A crate-carrying robot rests on two rocking beams, each with a drive wheel and a castor. This part holds the pin of one beam under the floor plate. Sizes are from the beam's mid-plane, the pin's fore-and-aft position and the plate's underside.

- Beam: 40 mm thick, plus a 1 mm bush flange on each side; it reaches 14 mm above the pin and rocks 4.5 degrees each way.
- Pin: 12 mm, 28 mm below the plate; it must not turn or creep.
- Plate: M6 screws come down 29 mm inboard, 11 mm ahead and behind. A strut with an M6 thread stands on it 11 mm outboard. It is located by 3 mm dowels, on the right side 13 mm inboard and 11 behind, and 25 mm outboard and 11 ahead; on the left side ahead and behind change places.
- Load: 700 N upward on the pin, doubled on sills. Half of it comes from the drive wheel, whose middle is 60 mm outboard, so the beam also tilts the pin sideways with 21 N m, doubled likewise.
- Room: 35 mm outboard, 55 mm below the plate.
- One design for both sides; 60 a year.

The pin needs support on both sides of the beam, so the part is a fork, milled from 6061-T6 plate. Its throat is 42.2 mm wide, which leaves 0.1 mm beside each bush flange. Both cheeks are reamed in one pass, so the 12 mm bores line up.

The inner cheek is 15.9 mm thick, because the two M6 threads run 13 mm down into it. The outer one needs only 9.9 mm. The bridge between them is 10 mm thick and clears the beam by 4 mm at rest and 2.5 mm at the ends of its swing; the strut's screw is countersunk into it so that its head stays out of the beam's way.

At the doubled load the outer cheek's share of the 1400 N is 740 N, and the wheel's tilt of 42 N m, over the 55 mm between the cheeks' middles, adds 760 N. So the outer cheek pushes up with 1500 N, 15 mm from the strut. On the 22.5 mm of width left beside the countersink that gives 60 MPa, even without help from the plate, against a yield strength of about 240 MPa. The fork then tips about the strut, and the two M6 screws together hold its inner cheek up with 660 N, which is little for them. An M5 set screw from below locks the pin. Turned half round, the fork fits the other side.

The part in CadQuery (millimetres):

```python
"""Pivot fork, drawn for the right side. x runs outboard from the robot's middle, with the beam's mid-plane at 160; y runs ahead from the pin; z runs up from the ground, with the plate's underside at 100. Its two bores are reamed in line."""

import cadquery as cq

CLEAR = {3: 3.4, 4: 4.5, 5: 5.5, 6: 6.6, 8: 9, 12: 13}
PITCH = {3: 0.5, 4: 0.7, 5: 0.8, 6: 1, 8: 1.25, 12: 1.75}
FLOOR_Z = 100
BEAM_Y = (-116, 215)
ARM_X = 140
ARM_T = 40
PIVOT = (BEAM_Y[0], 72)
ARM_PLAY = 1.1
FORK_X, FORK_W, FORK_FOOT, FORK_BRIDGE, FORK_THREAD = (123, 191), 36, 58, 10, 13
FORK_BOLTS, FORK_DOWELS = [(131, PIVOT[0] + y) for y in (-11, 11)], [(147, PIVOT[0] - 11), (185, PIVOT[0] + 11)]
STRUT_X = 171
DOWEL = (3, 8)
DOWEL_DEPTH = 6


def tapped(d, depth):
    """Blind thread going down from the origin, with the run-out and point of the tap drill below it."""
    core, deep = (d - PITCH[d]) / 2, depth + 2.5 * PITCH[d]
    return (
        cq.Workplane("XZ")
        .polyline([(0, 0), (d / 2, 0), (d / 2, -depth), (core, -depth), (core, -deep), (0, -deep - 0.6 * core)])
        .close()
        .revolve(360, (0, 0), (0, 1))
    )


def facing_down(x, z):
    """A workplane on an underside, so that holes go up from it."""
    return cq.Workplane(cq.Plane(origin=(x, 0, z), xDir=(1, 0, 0), normal=(0, 0, -1)))


THROAT_X = (ARM_X - ARM_PLAY, ARM_X + ARM_T + ARM_PLAY)
PIN_L, PIN_SET_X = FORK_X[1] - FORK_X[0], (THROAT_X[1] + FORK_X[1]) / 2

bridge = FLOOR_Z - FORK_BRIDGE
throat = cq.Workplane("XY", origin=(sum(THROAT_X) / 2, 0, FORK_FOOT)).box(
    THROAT_X[1] - THROAT_X[0], 2 * FORK_W, bridge - FORK_FOOT, centered=(True, True, False)
)
fork = (
    cq.Workplane("XY", origin=(sum(FORK_X) / 2, 0, FORK_FOOT))
    .box(PIN_L, FORK_W, FLOOR_Z - FORK_FOOT, centered=(True, True, False))
    .edges("|Z")
    .fillet(2)
    .cut(throat)
)

# Pin bores, set screw hole and strut screw
fork = (
    fork.copyWorkplane(cq.Workplane("YZ", origin=(FORK_X[1], 0, PIVOT[1])))
    .pushPoints([(0, 0)])
    .cskHole(12, 13, 90, depth=PIN_L)
    .copyWorkplane(facing_down(PIN_SET_X, FORK_FOOT))
    .pushPoints([(0, 0)])
    .hole(5, PIVOT[1] - FORK_FOOT)
    .copyWorkplane(facing_down(STRUT_X, bridge))
    .pushPoints([(0, 0)])
    .cskHole(CLEAR[6], 2 * (1.12 * 6 + 0.05), 90, depth=FORK_BRIDGE)
)

# Bolts and dowels to the plate
for x, y in FORK_BOLTS:
    fork = fork.cut(tapped(6, FORK_THREAD).translate((x, y - PIVOT[0], FLOOR_Z)))
fork = (
    fork.copyWorkplane(cq.Workplane("XY", origin=(0, 0, FLOOR_Z)))
    .pushPoints([(x, y - PIVOT[0]) for x, y in FORK_DOWELS])
    .hole(DOWEL[0], DOWEL_DEPTH)
)

result = fork
```
